Between the two padded shoulder arms of our back-support vest there is an open V over the upper back. We need a light panel to fill it, so that the arms keep their spacing without making the wearer hot.

Take the point on the spine where the arms' middle lines meet as datum. Each arm's middle line leaves it at 19° from the spine, and the arm's inner edge runs 33 mm from that line. The panel is sewn under the arms' inner edges, with a seam allowance of 10 mm, and should end 366 mm up the arms, below the neck. From the outer face of their mesh to the wearer's side, the arms' edges are 4 mm thick: 3 mm of spacer mesh, 0.5 mm of lining and 0.5 mm of binding tape. The same tape is folded over the panel's neck edge. Along those 366 mm the arms curve forward over the shoulder blades, by 9° and then 16°.

The arms carry the working load through their own straps; this panel only sees the tug of dressing. Sweat, rain and washing are normal. Yearly need: 3,000.

With no working load to carry, air flow and low bulk decide. I choose a fine polyester knit, 1 mm thick, as a single layer.

The shape is a triangle that follows the V. Its sides are straight. At the tip and the neck they lie 10 mm under the arms' inner edges, which is the seam allowance; at the second curve the overlap is up to 2 mm less, and the knit stretches that far as it is sewn. It is about 270 mm high and about 190 mm wide at the top. The lower tip has a 6 mm radius. The neck edge dips by up to 4 mm in an easy curve.

The panel bends only about lines straight across the back. It can therefore be cut flat and still follow both forward curves of the arms without darts. Thin knit is cut from the roll on a CNC table.

The model, in FreeCAD:

```python
"""Centre mesh."""

import math
import FreeCAD as App
import Part
from FreeCAD import Vector

MESH = 3  # the arms' polyester spacer mesh; all levels count from its outer face
LINING = 0.5
KNIT = 1  # this panel
TAPE = 0.5
INSIDE = -MESH - LINING  # the face on the wearer
BOUND = INSIDE - TAPE  # the same at a bound edge
SEAM = 10
VEE = 19  # each arm from the spine
ARM_ROLLS = [(125, 9, 300), (264, 16, 90)]  # s, angle, radius
ARM_HALF = 33
NECK_S, NECK_DIP = 366, 4

X, Y, Z = Vector(1, 0, 0), Vector(0, 1, 0), Vector(0, 0, 1)


def rolled(lay, heading, s, run, radius):
    """The place of the pattern, run past the start of a roll that begins s along heading."""
    turn = App.Rotation(Z, heading)
    line = App.Placement(turn.multVec(Vector(s, 0, 0)), turn)
    axle = App.Placement(Vector(0, 0, -radius), App.Rotation(Y, math.degrees(run / radius)))
    back = App.Placement(Vector(-run, 0, radius), App.Rotation())
    return lay * line * axle * back * line.inverse()


def worn(point, z, rolls):
    """A point of the pattern, as worn."""
    place = App.Placement()
    for start, width, radius in rolls:
        place = rolled(place, 90, start, min(max(point.y - start, 0), width), radius)
    return place.multVec(Vector(point.x, point.y, z))


def laid(points, z, rolls):
    """An edge of the pattern, as worn."""
    points = [worn(p, z, rolls) for p in points]
    if len(points) == 2:
        return Part.LineSegment(*points).toShape()
    if len(points) == 3:
        return Part.Arc(*points).toShape()
    curve = Part.BSplineCurve()
    curve.interpolate(points)
    return curve.toShape()


def along(p, q, steps, rolls):
    """The points of a straight stretch of the pattern: its ends on a flat, more on a roll."""
    middle = (p.y + q.y) / 2
    if not any(start < middle < start + width for start, width, _ in rolls):
        steps = 1
    return [p + (q - p) * (k / steps) for k in range(steps + 1)]


def rim(corners, borders, rolls):
    """The line that leads to each of the corners (x, y, radius) and the arc round it. They run anticlockwise, divided at the borders."""
    points, arcs = [Vector(x, y, 0) for x, y, _ in corners], []
    for k, (point, (_, _, radius)) in enumerate(zip(points, corners)):
        come = (point - points[k - 1]).normalize()
        go = (points[(k + 1) % len(points)] - point).normalize()
        turn = math.atan2(come.cross(go).z, come.dot(go))
        radius = math.copysign(radius, turn)
        left = Vector(-come.y, come.x, 0)
        centre = point - come * (radius * math.tan(turn / 2)) + left * radius
        arcs.append([centre - App.Rotation(Z, math.degrees(turn) * part).multVec(left) * radius for part in (0, 0.5, 1)])
    found = []
    for before, arc in zip(arcs[-1:] + arcs, arcs):
        start, end = before[-1], arc[0]
        cuts = [start + (end - start) * ((y - start.y) / (end.y - start.y))
                for y in borders if min(start.y, end.y) < y < max(start.y, end.y)]
        stops = [start] + sorted(cuts, key=lambda p: (p - start).Length) + [end]
        found += [along(p, q, 12, rolls) for p, q in zip(stops, stops[1:])]
        found.append(arc)
    return found


def both_sides(corners):
    """The corners of a symmetric pattern, from those of its right half."""
    return corners + [(-x, y, radius) for x, y, radius in corners[::-1] if x]


def centre():
    """The rolls and the pattern of the mesh between the arms, which is caught under their inner edges."""
    arm = flat = App.Placement()
    rolls = []  # start, width, radius
    heading = App.Rotation(Z, 90 - VEE)
    for s, angle, radius in ARM_ROLLS:
        arm = rolled(arm, 90 - VEE, s, math.radians(angle) * radius, radius)
        seam = arm * App.Placement(heading.multVec(Vector(NECK_S, ARM_HALF - SEAM, 0)), heading)
        normal = flat.inverse().Rotation.multVec(X.cross(seam.Rotation.multVec(X)))
        turn = math.atan2(normal.y, normal.z)
        reach = flat.inverse().multVec(seam.Base).dot(normal) / normal.y
        rolls.append((reach - radius * math.tan(turn / 2), radius * turn, radius))
        flat = rolled(flat, 90, *rolls[-1])
    neck = flat.inverse().multVec(seam.Base)
    x, y = neck.x, neck.y
    return rolls, both_sides([(0, (ARM_HALF - SEAM) / math.sin(math.radians(VEE)), 6), (x, y, 2), (0, y - NECK_DIP, 220)])


rolls, corners = centre()
borders = [y for start, width, _ in rolls for y in (start, start + width)]
level = BOUND - KNIT

# an oversize sheet of the cloth, bent over the rolls
half, top = corners[1][0] + SEAM, corners[1][1] + SEAM
stops = [Vector(0, y, 0) for y in [0] + borders + [top]]
stretches = [along(p, q, 2, rolls) for p, q in zip(stops, stops[1:])]
inner = [laid(points, level, rolls) for points in stretches]
outer = [laid(points, level + KNIT, rolls) for points in stretches]
ends = [Part.LineSegment(worn(p, level, rolls), worn(p, level + KNIT, rolls)).toShape() for p in (stops[0], stops[-1])]
profile = Part.Face(Part.Wire(inner + [ends[1]] + outer[::-1] + [ends[0]]))
profile.translate(Vector(-half, 0, 0))
sheet = profile.extrude(Vector(2 * half, 0, 0))

# the walls round the pattern stand square to the cloth and reach 1 past both its faces
walls = Part.Shell([
    Part.makeRuledSurface(laid(points, level - 1, rolls), laid(points, level + KNIT + 1, rolls))
    for points in rim(corners, borders, rolls)
])

# the mesh is the piece within the walls
pieces, _ = sheet.generalFuse([walls])
result = min(pieces.Solids, key=lambda s: s.BoundBox.XLength)
Part.show(result)
```
